- Carries the turn of a switch's knob to an indexing wheel and four cams. All distances are from its front end.
- Knob: a 5.05 mm square socket, 9 mm deep, with one corner cut off by 1.2 mm along each side so that it fits one way only. An M2.5 screw enters the shaft's end by 6.5 mm.
- Wheel: a 5.05 mm square bore. Cams: two such squares, crossed at 45 degrees. All lie between 18 and 75.5 mm.
- A standard clip (DIN 6799, size 4, 0.7 mm thick) sits right behind the last cam and holds the shaft both ways.
- The rear pocket is 7.6 mm across and ends at 78.8 mm.
- Load: 0.6 N m, and 50 N push or pull.
- Dry cabinet; 100,000 a year.

Every mating bore fits a square, so drawn 5 mm square bar already has the right section. It is sawn to 78.5 mm, and only the ends need work. Free-cutting steel suits the small thread and the groove; zinc plating is enough in a dry cabinet.

Torsion is no problem: 600 N mm / (0.208 x 5³) = 23 MPa in the plain bar, so the end hole and the flat are affordable.

- The flat takes 1.2 mm off each side of one corner. It is 10 mm long, to clear the 9 mm socket.
- The M2.5 thread is 8.5 mm deep in a 10 mm hole, so the screw never bottoms.
- The clip groove starts at 75.5 mm, 0.75 mm wide and 4 mm across. Behind it 2.25 mm of bar backs the clip.
- Both ends are chamfered so that they find the bores.

The part in build123d (millimetres):

```python
"""Shaft."""

from build123d import *

COVER_H = 7.5
MOUNT_T = 2
KNOB_GAP = 3.5  # from the switch's front cover to the knob; the sheet it is mounted in takes up part of this
SOCKET_TOP = 4.5
SHAFT_W, SHAFT_KEY, SHAFT_KEY_L, SHAFT_END_D, SHAFT_CHAMFER = 5, 1.2, 10, 5.2, 1
SHAFT_THREAD, SHAFT_PITCH, SHAFT_TAP_DEPTH, SHAFT_DRILL_DEPTH = 2.5, 0.45, 8.5, 10
CLIP_GROOVE = 4
GROOVE_W = 0.75
SHAFT_TAIL = 2.25
JOURNAL_L = 1.5
DRUM_L = 10.5
DECKS = 4
DECK_PITCH = 11.5
DRUM_REAR = -COVER_H - MOUNT_T - DRUM_L
STACK_REAR = DRUM_REAR - DECKS * DECK_PITCH
SHAFT_FRONT = KNOB_GAP + SOCKET_TOP
GROOVE_FRONT = STACK_REAR - JOURNAL_L
SHAFT_L = SHAFT_FRONT - GROOVE_FRONT + GROOVE_W + SHAFT_TAIL
DOWN = (Align.CENTER, Align.CENTER, Align.MAX)

with BuildPart() as shaft:
    Cylinder(SHAFT_END_D / 2 + SHAFT_CHAMFER, SHAFT_L, align=DOWN)
    chamfer(shaft.edges().filter_by(GeomType.CIRCLE), SHAFT_CHAMFER)
    Box(SHAFT_W, SHAFT_W, SHAFT_L, align=DOWN, mode=Mode.INTERSECT)
    with BuildSketch():
        with Locations((SHAFT_W / 2, SHAFT_W / 2)):
            RegularPolygon(SHAFT_KEY, 4)
    extrude(amount=-SHAFT_KEY_L, mode=Mode.SUBTRACT)
    with Locations((0, 0, GROOVE_FRONT - SHAFT_FRONT)):
        Cylinder(SHAFT_W, GROOVE_W, align=DOWN, mode=Mode.SUBTRACT)
        Cylinder(CLIP_GROOVE / 2, GROOVE_W, align=DOWN)
    Hole(SHAFT_THREAD / 2, SHAFT_TAP_DEPTH)
    Hole((SHAFT_THREAD - SHAFT_PITCH) / 2, SHAFT_DRILL_DEPTH)

result = shaft.part
```
